- Datum: the motor shaft's axis, at the inner end of its flat; distances run outward, in mm.
- The part joins a gearmotor shaft to a model-car wheel.
- Shaft: 6 in diameter, ends at 13, with a flat 2.5 from its axis along that whole length.
- Wheel: a pocket for a 12 mm hexagon, 5 deep, with its floor at 20. An M4 x 8 screw holds it from outside through a hub 2.5 thick.
- The motor's boss ends 2 before the datum and must stay free.
- Torque 0.29 N m, in both directions, with many reversals. One tyre may take 60 N across the axis, 20.5 from the datum.
- Technicians change wheels often and motors sometimes, with hand tools.
- Quantity: 6,000 a year.

Torque passes from a flat to a hexagon, and the M4 thread is used at every change of wheel. Brass C360 cuts cleanly and holds a fine thread well. Bar of 12 mm hexagon gives the wheel's drive faces without milling.

The part is 20 long. Its last 5.5 keep the hexagon; the rest has its corners turned to 13. The 6 mm bore is 13 deep and takes the whole flat. Beyond it the M4 thread runs out to the wheel. The wheel screw enters by 8 - 2.5 = 5.5 and stops 1.5 short of the shaft.

An M3 set screw bears on the flat, 4.5 from the inner end. It goes through a corner, where the wall is 3.5 instead of 3, so a 4 mm screw ends flush. It presses square on the flat, in line with the axis, so its lever is only the half width of its tip, about 1 mm. Friction aside, 0.29 N m takes 0.29 / 0.001 = 290 N. Tightened to 0.5 N m, the screw presses with roughly 0.5 / (0.2 x 0.003) = 830 N, and so holds in both directions.

The model, in OpenSCAD:

```openscad
// Hex coupling.

$fn = 96;

HEX_AF = 12;  // the 12 mm hexagon of model-car wheels
COUPLING_L = 20;
COUPLING_D = 13;
COUPLING_HEX = 5.5;
COUPLING_BORE = 13;
SET_SCREW_Z = 4.5;
SET_SCREW = 3;  // thread
SHAFT_D = 6;
eps = 0.01;

neck = COUPLING_L - COUPLING_HEX;
r = COUPLING_D / 2;
bore = SHAFT_D / 2;

module rod_x(d, x0, x1, z = 0) {
    translate([x0, 0, z])
        rotate([0, 90, 0])
            cylinder(d = d, h = x1 - x0);
}

// A half section of [radius, height] corners, revolved about z.
module profile(points) {
    rotate_extrude()
        polygon(points);
}

module hexagon(across_flats) {
    circle(d = across_flats / cos(30), $fn = 6);
}

difference() {
    intersection() {
        linear_extrude(COUPLING_L)
            hexagon(HEX_AF);
        profile([
            [0, 0], [r - 0.4, 0], [r, 0.4], [r, neck],
            [7.2, neck], [7.2, COUPLING_L - 1.4],
            [5.8, COUPLING_L], [0, COUPLING_L]
        ]);
    }
    profile([
        [0, -eps], [bore + 0.4, -eps], [bore + 0.4, 0], [bore, 0.4],
        [bore, COUPLING_BORE], [bore - 0.1, COUPLING_BORE],
        [bore - 0.1, COUPLING_BORE + 0.6], [2, COUPLING_BORE + 1.1],
        [2, COUPLING_L - 0.3], [2.3, COUPLING_L],
        [2.3, COUPLING_L + eps], [0, COUPLING_L + eps]
    ]);
    rod_x(SET_SCREW, 0, r + 1, SET_SCREW_Z);  // through a corner, where the wall is thickest
}
```
